A self-emptying dock keeps its dust bag in a chamber at the top. Design the lid, which owners lift off with two hands to change the bag.

Datum: the chamber's rim, heights up from it. The rim is 260 x 168 mm outside, with 30 mm corners. Inside the rim, a rebate starts 1.6 mm from the outer edge and is 7.6 deep. It ends on a ledge 1.4 mm wide. A flat rubber seal, 2 mm thick and 2.4 wide, will be glued to the lid, with its outer edge 1.9 mm in from the rim's, and rests on that ledge. The full bag reaches to 4.5 mm below the rim. Above the rim there is 40 mm of room, and at each side 15.

While the dock empties the robot, the chamber is at 20 kPa below the room's pressure. Between times the lid must lift off freely. It is the most visible face of the product. Yearly need: 60,000.

The vacuum sets the structure. Over the area inside the ledge, about 40,500 mm², 20 kPa presses with some 810 N. A plain top 2.2 mm thick, taken as a strip 158 mm long, would see 77 MPa and fail in ABS. Thirteen ribs, 14 mm deep and 16 apart, bring that to about 16 MPa. They end 4.1 mm below the rim, just above the bag.

A skirt reaches 6 mm into the rebate, with about 1 mm of play. It stands over the ledge by only 0.3 mm, so the seal reaches 0.8 further out. The seal's edge, 0.3 from the rebate's wall, centres the lid, and at least 0.8 of the seal's width stays on the ledge all round. With the seal it is 8 mm deep against 7.6, so the lid stands 0.4 high at rest. The vacuum pulls it down and tightens the seal, and no latch is needed.

The lid is moulded in ABS with a polished outside. That sets the ribs' thickness: a glossy face allows about half of the 2.2 top at their root, so they are 1.1 mm thick there. Seven ribs of 1.4, 32 apart, would be strong enough at about 23 MPa, but at 64% of the top they would show through it as sink marks. The top is 12.5 mm above the rim, with rounded edges and a field sunk by 0.4. At each side, a lip 64 mm long stands 5 mm out under a notch, for the fingers.

The model, in build123d:

```python
"""Dock lid. Heights count from the floor under the dock: the chamber's rim is at 257."""

from build123d import *

DRAFT = 1
DEEP = 0.6  # draft of tall walls
OUT = 230  # side openings are cut out to here
DOCK_W, DOCK_D, DOCK_CORNER = 260, 168, 30
DOCK_RIM = 257
DOCK_TOP = 269.5
LIP, LID_FIELD = (64, 5), (11.5, 0.4)  # the finger lips; the sunk field of the lid: its inset and depth
LID_RIB = 14
LID_RIBS_X = range(-96, 97, 16)
SIDES = (1, -1)  # left, right


def rect(x0, x1, y0, y1, r=0):
    with BuildSketch() as outline:
        with Locations(((x0 + x1) / 2, (y0 + y1) / 2)):
            RectangleRounded(abs(x1 - x0), abs(y1 - y0), r) if r else Rectangle(abs(x1 - x0), abs(y1 - y0))
    return outline.sketch


def tiles(size, spots=((0, 0),), r=0, grow=0):
    """A rectangle of that size about each spot."""
    w, h = size[0] + 2 * grow, size[1] + 2 * grow
    with BuildSketch() as outline:
        with Locations(*spots):
            RectangleRounded(w, h, r) if r else Rectangle(w, h)
    return outline.sketch


def prism(outline, start, end, taper=DRAFT, along="Z"):
    """The outline, true at start, drawn to end; its sides lean in by taper. Outlines along X are (y, z), along Y (x, z)."""
    plane, way = {"X": (Plane.YZ, 1), "Y": (Plane.XZ, -1), "Z": (Plane.XY, 1)}[along]
    solids = []
    for face in outline.faces():
        solid = Solid.extrude(face, (0, 0, way * (end - start)))
        if taper:
            sides = [f for f in solid.faces() if abs(f.normal_at().Z) < 0.5]
            solid = solid.draft(sides, Plane((0, 0, 0), z_dir=(0, 0, way * (end - start))), taper)
        solids.append(solid.moved(plane.offset(way * start).location))
    return solids


def pad(outline, start, end, taper=DRAFT, along="Z"):
    add(prism(outline, start, end, taper, along))


def pocket(outline, start, end, taper=DRAFT, along="Z"):
    cut(prism(outline, start, end, taper, along))


def cut(tools):
    add(tools, mode=Mode.SUBTRACT)


def dock_outline(inset=0):
    return tiles((DOCK_W, DOCK_D), r=DOCK_CORNER - inset, grow=-inset)


LID_SKIRT = 6

ceiling = DOCK_TOP - LID_FIELD[1] - 2.2
with BuildPart() as lid:
    pad(dock_outline(), DOCK_RIM, DOCK_RIM + 15, 14)
    fillet(lid.edges().group_by(Axis.Z)[-1], 14)
    pocket(dock_outline(), DOCK_TOP, DOCK_TOP + 5, 0)
    pocket(dock_outline(LID_FIELD[0]), DOCK_TOP, DOCK_TOP - LID_FIELD[1], 60)
    pad(dock_outline(2.7), DOCK_RIM, DOCK_RIM - LID_SKIRT, DEEP)
    with BuildPart(mode=Mode.PRIVATE) as room:
        pad(dock_outline(4.3), DOCK_RIM, ceiling, 3)
        fillet(room.edges().group_by(Axis.Z)[-1], 9)
    ribs = prism(tiles((1.1, DOCK_D), [(x, 0) for x in LID_RIBS_X]), ceiling, ceiling - LID_RIB, DEEP)  # half as thick as the top, against sink marks
    cut([hollow.cut(*ribs) for hollow in (room.part, *prism(dock_outline(4.3), DOCK_RIM, DOCK_RIM - LID_SKIRT, -DEEP))])
    for s in SIDES:  # finger lips, each under a notch
        pocket(rect(s * (DOCK_W / 2 - 2), s * OUT, -LIP[0] / 2, LIP[0] / 2), DOCK_RIM + 2.4, DOCK_TOP, -DRAFT)
        pad(rect(s * (DOCK_W / 2 - 2), s * (DOCK_W / 2 + LIP[1]), -LIP[0] / 2, LIP[0] / 2, 1.5), DOCK_RIM, DOCK_RIM + 2.4, 0)

result = lid.part
```
